This part closes the tip end of a pulverizer's moving jaw, a welded box, and ties its sides to its sole. One per tool, 150 a year.

Heights are from the sole's underside, distances forward from the sole's end.
- The sole's end is 260 mm wide and 35 mm thick.
- Two side plates, 25 mm thick with their inner faces 202 mm apart, end flush with the sole and rise to 98 mm.
- A removable tooth plate seats flat against the sole's underside and runs on past its end, so nothing may hang below.
- The tooth plate's rails pass in front, with their back faces 27 mm forward. They must not bear on this part.
- Rubble strikes it. No share of the bite is counted on it.
- It is welded to the sole and both sides, which are of wear steel of 450 HB.

A plain rectangle does this job: 260 × 100 × 25 mm, cut from S355 plate. It needs no holes, bends or machining.

The width matches the sole, so its ends lie 4 mm outside the side plates and give the outer fillets a start. The height of 100 mm covers the side plates' ends with 2 mm over. The lower edge sits flush with the sole's underside, where the tooth plate runs past.

At 25 mm it is as thick as the side plates it joins. It leaves 2 mm to the rails, enough for the tolerance of cut edges, so the tooth plate seats on the sole and not here. S355 itself welds easily, but the wear steel of the sole and sides does not: preheat the joints as its maker lists for 35 mm plate, commonly to between 100 and 175 °C, and use low-hydrogen wire, or they may crack as they cool. The rails in front take most of the wear.

CAD program (OpenSCAD, mm):

```openscad
// Nose, drawn lying flat: x is the height from the sole's underside, y runs across the jaw and z through the thickness.

$fn = 96;

SOLE_Y = 130;
NOSE_T = 25;
NOSE_H = 100;

translate([0, -SOLE_Y, 0])
    cube([NOSE_H, 2 * SOLE_Y, NOSE_T]);
```
